This is the coloured top of a robotic mower, the part that changes with the badge. It sits on the shell's deck and stays out in sun and rain. 30,000 a year, with no fastener in sight.

Datum: x from the centre line, y toward the tail, z from the ground. The deck's centre line runs through (y, z) = (-388, 141), (-303, 175), (-233, 194), (-160, 207), (-90, 212), then level at 213; across, it is arched to 1,400 mm radius.

Eight wells of 12 mm take the fixings. Their floors are at (±66, -276) z 177.2, (±94, 28) z 201.2, (±112, -130) z 203 and (±36, -325) z 162. Shanks of 3.9 mm come up through them by 10 mm. The first four also carry the shell's suspension, up to 30 N pull each.

Keep clear the 89 mm dial about (0, -176) and the 90 mm wide console behind it, back to the tail. Both stand still while the shell, and the cover with it, gives by up to 8 mm in a bump. At the tail a separate bridge is screwed to the deck between the cover's arms; clear its sides, which run from (±51, 49) out to (±79, 85). Close the nose slot's top, but leave it open below z 110. Stay under z 250.

Sun, colour and a free shape point to ASA, injection moulded with a 3.2 mm wall. One mould then serves every badge colour.

The console must stay open to the tail, so the cover is a U, about 500 mm long and 310 wide. Its arms rise to ridges, which stiffen them where they have no cross-piece. The hem follows the deck with a gap of 0.5 mm. At the nose a skirt hangs into the slot down to z = 113 and closes its top, clear of the dock.

Eight bosses reach down into the wells. They are 7.8 mm across at the foot and a little wider at the root, with 3.2 mm holes in which the shanks form their thread. All fixings come from below, so the top stays unbroken.

The bosses have only 0.4 mm radii at their roots. More plastic there would let the visible face sink as it cools. The other inside corners have 1.6 mm, half the wall.

The model, in build123d:

```python
"""Top cover."""

import math
from functools import cache
from build123d import *

SKIN = 3.2  # wall of shell, cover and bridge
DECK_LINE = [(-445, 109), (-388, 141), (-345, 160), (-303, 175), (-233, 194), (-160, 207), (-90, 212), (0, 213), (80, 213), (160, 213)]  # y, z under the cover
DECK_CROWN = 1400  # radius across
OPENING = [(0, -259), (27, -256), (50, -242), (63, -213), (70, -154), (71, -77), (64, -10), (53, 48)]  # the U in the cover
HORN = (84, 88)  # its edge runs on to here
SEAM = 0.5  # gap between cover, bridge and shell
COVER_ROWS = [  # top of the skirt, ridge
    ((0, -415, 130), (0, -409, 139)),
    ((27, -412, 130), (23, -406, 140)),
    ((50, -400, 135), (44, -394, 146)),
    ((61, -380, 149), (54, -374, 156)),
    ((72, -350, 162), (64, -346, 169)),
    ((90, -303, 178), (79, -300, 187)),
    ((120, -235, 194), (104, -232, 207)),
    ((146, -178, 204), (126, -176, 218)),
    ((155, -125, 208), (135, -120, 222)),
    ((144, -60, 212), (124, -55, 227)),
    ((128, 0, 216), (109, 0, 231)),
    ((128, 48, 215), (99, 46, 231)),
    ((118, 78, 216), (92, 72, 231)),
    ((84, 88, 219), (75, 83, 233)),
    ((0, 89, 220), (0, 85, 234)),
]
CROWN_ROWS = [  # y, height on the centre line, valley (x, z), ridge (x, z)
    (-440, 121, (40, 119), (52, 119)),
    (-403, 143, (40, 141), (52, 141)),
    (-360, 163, (48, 161), (62, 162)),
    (-303, 186, (60, 184), (79, 187)),
    (-232, 203, (74, 202), (104, 207)),
    (-176, 211, (82, 210), (126, 218)),
    (-120, 215, (84, 215), (135, 222)),
    (-55, 217, (80, 218), (124, 227)),
    (0, 217, (72, 218), (109, 231)),
    (50, 217, (62, 219), (95, 232)),
    (100, 217, (56, 219), (82, 229)),
]
NOSE_SKIRT = (-390, 113)  # the cover hangs into the slot ahead of this y, down to this z
PILOT_4 = 3.2
BOSS_4 = 8.4
CREASE = 20  # faces that meet at a smaller angle need no radius
NOSE_Z = 144
LID_Z = 168
POSTS = [((66, -276), NOSE_Z, 0), ((94, 28), LID_Z, 90)]  # rubber posts that carry the shell under the first four wells: place, height of the seat, angle (not used here)
STUD_COLLAR = 30
WELL_D = 12
COVER_SCREWS, BRIDGE_SCREWS = [((112, -130), 203), ((36, -325), 162)], [((36, 64), 198)]


def slope(degrees):
    return math.tan(math.radians(degrees))


def both(half):
    """The closed outline that a right half stands for."""
    return [*half, *((-p[0], *p[1:]) for p in reversed(half) if p[0])]


def hull(rings, inset=0.0, axis=Vector(0, 0, 1)):
    """A solid with a crease along each ring of points, or the same one further in. The first and the last ring are flat, square to axis."""
    rings = [[Vector(*p) for p in ring] for ring in rings]
    count = len(rings[0])
    steps = [sum((r[(i + 1) % count] - r[i]).length for r in rings) ** 0.75 for i in range(count)]
    places = [sum(steps[:i]) for i in range(count + 1)]
    curve = lambda ring: Edge.make_spline(ring, periodic=True, parameters=places)
    wires = []
    for k, ring in enumerate(rings):
        edge, points = curve(ring).geom_adaptor(), []
        for i, point in enumerate(ring):
            along = Vector(edge.DN(places[i], 1))
            normals = [along.cross(rings[j + 1][i] - rings[j][i]).normalized() for j in (k - 1, k) if 0 <= j < len(rings) - 1]
            if len(normals) == 2:
                out = (normals[0] + normals[1]) / (1 + normals[0].dot(normals[1]))
            else:
                out = normals[0] - axis * normals[0].dot(axis)
                out /= out.dot(out)
            points.append(point - out * inset)
        wires.append(Wire([curve(points)]))
    return Solid.make_loft(wires, ruled=True)


def flat(ring, z, grow=0.0):
    """A ring of points laid at one height, and moved out by grow."""
    out = []
    for before, point, after in zip([ring[-1], *ring], ring, [*ring[1:], ring[0]]):
        away = Vector(after[1] - before[1], before[0] - after[0]).normalized() * (grow(point) if callable(grow) else grow)
        out.append((point[0] + away.X, point[1] + away.Y, z))
    return out


def moved_in(points, inset):
    """An anticlockwise polygon with every side moved in."""
    out = []
    for before, point, after in zip([points[-1], *points], points, [*points[1:], points[0]]):
        a, b = (Vector(p[1] - q[1], q[0] - p[0]).normalized() for p, q in ((before, point), (point, after)))
        shift = (a + b) * inset / (1 + a.dot(b))
        out.append((point[0] + shift.X, point[1] + shift.Y))
    return out


def outline(points, z=0.0, radius=0.0):
    """A flat polygon with round corners."""
    wire = Wire.make_polygon([(x, y, z) for x, y in points])
    return wire.fillet_2d(radius, wire.vertices()) if radius > 0 else wire


def across(points, half=260.0, radius=0.0):
    """A side outline (y, z), drawn right across."""
    return Solid.extrude(Face(outline(points, -half, radius)), (0, 0, 2 * half)).moved(Plane.YZ.location)


def cone(d, z0, z1, draft=1.0, at=(0, 0)):
    """A round of diameter d at z0, which narrows toward z1."""
    plane = Plane((*at, z0), x_dir=(1, 0, 0), z_dir=(0, 0, z1 - z0))
    if not draft:
        return Solid.make_cylinder(d / 2, abs(z1 - z0), plane)
    return Solid.make_cone(d / 2, d / 2 - abs(z1 - z0) * slope(draft), abs(z1 - z0), plane)


def one(shape):
    """The largest solid that a boolean gave."""
    solids = [s for item in (shape if isinstance(shape, list) else [shape]) for s in item.solids()]
    return solids[0] if len(solids) == 1 else max(solids, key=lambda s: s.volume)


def corners(shape, where=lambda p: True, inside=True):
    """The sharp inside corners of a shape, or its outside ones, whose middles lie where asked."""
    meeting = {}
    for face in shape.faces():
        for edge in face.edges():
            meeting.setdefault(edge, []).append((face, edge))
    found = []
    for (a, edge), (b, _) in (faces for faces in meeting.values() if len(faces) == 2):
        point = edge @ 0.5
        if where(point):
            first, second = a.normal_at(point), b.normal_at(point)
            if first.get_angle(second) > CREASE and (first.cross(second).dot(edge % 0.5) < 0) == inside:
                found.append(edge)
    return found


def blend(solid, radius, where=lambda p: True, inside=True):
    """The solid with those corners rounded; as it is, for no radius."""
    return one(solid.fillet(radius, corners(solid, where, inside))) if radius else solid


@cache
def deck(drop=0.0):
    """All that lies under the deck on which the cover sits."""
    wires, half = [], 230
    for k, (y, z) in enumerate(DECK_LINE):
        (y0, z0), (y1, z1) = DECK_LINE[max(k - 1, 0)], DECK_LINE[min(k + 1, len(DECK_LINE) - 1)]
        z -= drop * math.hypot(1, (z1 - z0) / (y1 - y0))
        edge = z - half**2 / (2 * DECK_CROWN)
        arc = Edge.make_spline([Vector(-half, y, edge), Vector(0, y, z), Vector(half, y, edge)])
        wires.append(Wire([arc, *Wire.make_polygon([(half, y, edge), (half, y, z - 260), (-half, y, z - 260), (-half, y, edge)], close=False).edges()]))
    return Solid.make_loft(wires)


def wells():
    """Where cover and bridge sit in the deck: place, height of the floor's top, width."""
    seats = [(p, seat + STUD_COLLAR + SKIN) for p, seat, _ in POSTS] + COVER_SCREWS + BRIDGE_SCREWS
    return [((s * x, y), z, WELL_D) for (x, y), z in seats for s in (1, -1)]


def at_well(p):
    return any(math.dist((p.X, p.Y), at) < d for at, _, d in wells())


def crown(drop):
    """All that lies under the top of the cover: flat in the middle, rising to the ridges."""
    wires = []
    for k, (y, z, (xv, zv), (xr, zr)) in enumerate(CROWN_ROWS):
        before, after = CROWN_ROWS[max(k - 1, 0)], CROWN_ROWS[min(k + 1, len(CROWN_ROWS) - 1)]
        fall, rise = (after[1] - before[1]) / (after[0] - before[0]), (zr - zv) / (xr - xv)
        half = [(0, z, 0), (xv * 0.6, z + (zv - z) * 0.4, 0), (xv, zv, rise / 2), (xr, zr, rise), (xr + 55, zr + 55 * rise, rise)]
        points = [Vector(x, y, h - drop * math.hypot(1, fall, tilt)) for x, h, tilt in half]
        points = [Vector(-p.X, y, p.Z) for p in points[:0:-1]] + points
        top = Edge.make_spline(points, parameters=[-150, -100, -72, -43, 0, 43, 72, 100, 150])
        wires.append(Wire([top, *Wire.make_polygon([top @ 1, (points[-1].X + 40, y, 60), (points[0].X - 40, y, 60), top @ 0], close=False).edges()]))
    return Solid.make_loft(wires)


def cover_opening(grow):
    sections = []
    for z, lean in ((170, -2), (250, 2)):
        half = [*OPENING, HORN, (HORN[0] + 10, 120)]
        ring = moved_in(both(half), -grow - lean)
        n = len(OPENING)
        curve = Edge.make_spline([Vector(x, y, z) for x, y in (*ring[1 - n :], *ring[:n])])
        sections.append(Wire([curve, *Wire.make_polygon([(x, y, z) for x, y in ring[n - 1 : 2 - n]], close=False).edges()]))
    return Solid.make_loft(sections, ruled=True)


@cache
def cover_body(inset=0.0):
    skirt, ridge = (both([row[k] for row in COVER_ROWS]) for k in range(2))
    past = [tuple(r + 0.45 * (r - s) for s, r in zip(a, b)) for a, b in zip(skirt, ridge)]
    body = hull([flat(skirt, 100 - inset, lambda p: (p[2] - 100) * slope(3)), skirt, past, flat(past, 260, -3)], inset)
    return one(one(body & crown(inset)).cut(cover_opening(inset)))


def cover_seat(lift=0.0):
    y, z = NOSE_SKIRT
    return one(deck(-SEAM - lift).cut(across([(-440, z + lift), (y - lift, z + lift), (y + 5 - lift, 170), (-440, 170)], 90)))


def hanging_boss(wall, at, foot):
    """A screw boss from the height foot up into a curved wall, and its hole."""
    (inner, _), (outer, normal) = sorted(wall.find_intersection_points(Axis((*at, 0), (0, 0, 1))), key=lambda hit: hit[0].Z)[-2:]
    middle = Plane((inner + outer) / 2, z_dir=normal if normal.Z < 0 else -normal)
    return cone(BOSS_4 - 0.6, foot, outer.Z + 5, -0.7, at).split(middle), cone(PILOT_4, foot, inner.Z - 0.6, 0.5, at)


with BuildPart() as cover:
    add(cover_body())
    add(blend(cover_body(SKIN), SKIN / 2, lambda p: p.Z > NOSE_SKIRT[1], inside=False), mode=Mode.SUBTRACT)
    add(cover_seat(), mode=Mode.SUBTRACT)
    bosses, holes = zip(*(hanging_boss(cover.part, at, z) for at, z, _ in wells()[:8]))
    add(bosses)
    fillet(corners(cover.part, at_well), SKIN / 8)  # small, so that the top doesn't sink over the bosses
    add(holes, mode=Mode.SUBTRACT)

result = cover.part
```
